The forearm of our welding robot is an aluminium tube that rolls ±150° in its housing at up to 280°/s. A rubber lip seal, 90 x 110 x 12, keeps dust out of the front bearing. The lip needs something better than aluminium to run on.

Take the tube's shoulder as zero. Behind it the tube is 80 mm across. The seal fills 2 to 14 mm, with its lip at about 10 to 11, and the inner ring of an 80 x 100 x 10 ball bearing starts at 16. That ring pushes forward with the bearings' preload and needs firm support. The seal is already in the housing when the tube is pushed in, rear end first. Grease must not creep out along the tube. One per robot, 1,000 a year.

A dusty lip would soon wear a groove in aluminium, so the seal gets a steel ring of its own. C45 can be induction hardened, and plunge grinding leaves no spiral for grease to follow.

The ring is 16 mm long and fills the space between shoulder and bearing, so it also passes the preload to the tube. The outside is 90 mm. Over the last 3.5 mm it tapers to 87, and this end enters the seal first and spreads the lip without cutting it. The taper starts 12.5 mm from the shoulder, clear of the running lip, and its small end still backs the bearing's inner ring.

The bore is 80.04 mm. A press fit would strain a 5 mm wall for nothing, because the seal's drag is small. Retaining compound fills the gap, holds the ring and closes the leak path under it. I turn it from tube, which leaves little to bore out.

The model, in CadQuery:

```python
"""Roll seal track. The tube's shoulder is at z = -162; z runs back from there to the bearing, at -146."""

import cadquery as cq

LEAD = 0.5
PLAY = 0.04
MAIN_SEAL = (90, 110, 12)
HOUSING_FRONT = -160
TUBE_BEARING, TUBE_SEATS = (80, 100, 10), (-146, 0)  # 61816

start, end = HOUSING_FRONT - 2, TUBE_SEATS[0]
outside = MAIN_SEAL[0] / 2
inside = (TUBE_BEARING[0] + PLAY) / 2

# (radius, height) along the outside, then back along the bore
track = (
    cq.Workplane("XZ")
    .polyline(
        [
            (outside - LEAD, start),
            (outside, start + LEAD),
            (outside, end - 3.5),
            (87 / 2, end),
            (inside + LEAD, end),
            (inside, end - LEAD),
            (inside, start + LEAD),
            (inside + LEAD, start),
        ]
    )
    .close()
    .revolve(360, (0, 0), (0, 1))
)

result = track
```
